- Streamlined cover for the left landing-gear leg of a small camera aircraft, which is a bare spring wire.
- Datum: x forward from the wing's leading edge, y left, z up from the ground.
- Wire: 3 mm thick, curved on a 50 mm radius that bulges up and outward, from (92, 21, 68.3) to (76, 62, 32).
- At the top it enters a socket in the belly that is open outward at y 25. Inside, the socket runs from x 79 to 104, with its roof at z 71.6 or higher.
- At the bottom the tyre's inner face is at y 67.5.
- The wire flexes in landings, and the cover must move with it without touching the body in flight.
- Air to 25 m/s, grit from the path, sun.
- One per aircraft, 10,000 a year.

The wire carries the landing, so this part only has to shape the air and stay on. It is a curved ABS shell-like strip, 4.4 mm thick at the middle and 1.4 mm at its edges.

A groove in the underside follows the wire's 50 mm arc with 0.1 mm for glue. About 1.3 mm of plastic remains over it at mid-leg, and where the arc slopes this thins to about 0.75 mm at the root and 0.8 mm at the foot. Because the groove is open below, the fairing is laid onto the finished wire from above, and no wheel or bend has to pass through it.

The root is 23 mm wide and sits in the socket with about 1 mm at the rear and 1 to 2 mm at the front. That hides the gap but leaves room for movement. Toward the wheel the strip narrows to about 8 mm, with a step in its front edge, and its foot stays about 4 mm from the tyre.

It is injection moulded. The underside, straight from front to rear and arched along the leg, and the domed top draw apart without slides; the parting line follows the arch.

CAD program (build123d, mm):

```python
"""Left leg fairing. The origin is the centre of the wire's upper end, at (92, 21, 68.3) from the aircraft's datum.
x runs forward, y outward and down along the leg, 41.5 degrees below level, and z up and outward, square to both."""

import math
from bisect import bisect
from functools import cache
from itertools import pairwise
from build123d import *

GLUE = 0.1  # bond line round the wire
GEAR_WIRE = 3
LEG_ROOT, LEG_FOOT, LEG_ARC = (92, 21, 68.3), (76, 62, 32), 50
LEG_ROWS = [(0, -12, 11), (0.24, -8.5, 10), (0.29, -8, 9), (0.34, -7.5, 5.5), (0.65, -5.5, 4.8), (0.97, -4, 3.8)]  # share of the leg, rear and front edge from the wire
LEG_THICK, LEG_EDGE = 4.4, 1.4


def tan(degrees):
    return math.tan(math.radians(degrees))


def steps(first, last, count):
    return [first + (last - first) * k / (count - 1) for k in range(count)]


def blend(rows, at):
    """The row whose first size is at, on smooth curves through the given rows."""
    rates = [[(v - u) / (b[0] - a[0]) for u, v in zip(a, b)] for a, b in pairwise(rows)]
    slopes = [rates[0], *([2 * p * q / (p + q) if p * q > 0 else 0 for p, q in zip(a, b)] for a, b in pairwise(rates)), rates[-1]]
    k = min(max(bisect([row[0] for row in rows], at) - 1, 0), len(rows) - 2)
    h = rows[k + 1][0] - rows[k][0]
    t = (at - rows[k][0]) / h
    return [(1 + 2 * t) * (1 - t) ** 2 * a + t * (1 - t) ** 2 * h * p + t * t * (3 - 2 * t) * b + t * t * (t - 1) * h * q
            for a, b, p, q in zip(rows[k], rows[k + 1], slopes[k], slopes[k + 1])]


def rounded_path(points, radii, closed=False):
    """Straight lines through the points, with an arc of its radius at each corner."""
    ends, edges = [], []
    for k, (point, radius) in enumerate(zip(points, radii)):
        back, on = (points[k - 1] - point).normalized(), (points[(k + 1) % len(points)] - point).normalized()
        reach = radius / tan(back.get_angle(on) / 2) if radius else 0
        ends.append((point + back * reach, point + on * reach, -back))
    for (start, end, way), following in pairwise(ends + ends[:closed]):
        if start != end:
            edges.append(Edge.make_tangent_arc(start, way, end))
        edges.append(Edge.make_line(end, following[0]))
    return Wire(edges)


def outline(corners):
    """A flat face through corners (u, v) or (u, v, radius)."""
    return Face(rounded_path([Vector(*c[:2]) for c in corners], [sum(c[2:]) for c in corners], closed=True))


def turned(corners, plane=Plane.XY, angle=360):
    """The outline of corners (radius, height), revolved about the plane's normal."""
    return plane * Solid.revolve(Plane.XZ * outline(corners), angle, Axis.Z)


LEG_CHORD = Vector(LEG_FOOT) - Vector(LEG_ROOT)
LEG_LENGTH = math.hypot(LEG_CHORD.Y, LEG_CHORD.Z)
LEG_SAG = math.sqrt(LEG_ARC**2 - (LEG_CHORD.length / 2) ** 2)  # from the chord down to the centre of the wire's arc


def leg_section(share):
    _, rear, front = blend(LEG_ROWS, share)
    low = math.sqrt(LEG_ARC**2 - ((share - 0.5) * LEG_CHORD.length) ** 2) - LEG_SAG - GEAR_WIRE / 2
    at = lambda x, z: (share * LEG_CHORD.X + x, share * LEG_LENGTH, low + z)
    top = [at(rear, LEG_EDGE), at(rear * 0.55, LEG_THICK * 0.85), at(0, LEG_THICK), at(front * 0.55, LEG_THICK * 0.85), at(front, LEG_EDGE)]
    under = [top[-1], at(front + 0.1, 0), at(rear - 0.1, 0), top[0]]
    return Wire([Edge.make_spline(top, parameters=[0, 1, 2, 3, 4]), *Wire.make_polygon(under, close=False).edges()])


def leg_groove():
    """The wire's bed in the fairing's underside."""
    r, along = GEAR_WIRE / 2 + GLUE, Vector(LEG_CHORD.X, LEG_LENGTH, 0)
    axis = Plane(along / 2 - Vector(0, 0, LEG_SAG), x_dir=(0, 0, -1), z_dir=along.cross(Vector(0, 0, 1)))
    return turned([(LEG_ARC - 5, -r - 0.1), (LEG_ARC + r, -r, r - 0.03), (LEG_ARC + r, r, r - 0.03), (LEG_ARC - 5, r + 0.1)], axis)


@cache
def make_left_leg_fairing():
    with BuildPart() as fairing:
        add(Solid.make_loft([leg_section(share) for share in steps(0, LEG_ROWS[-1][0], 30)]))
        add(leg_groove(), mode=Mode.SUBTRACT)
    return fairing.part


result = make_left_leg_fairing()
```
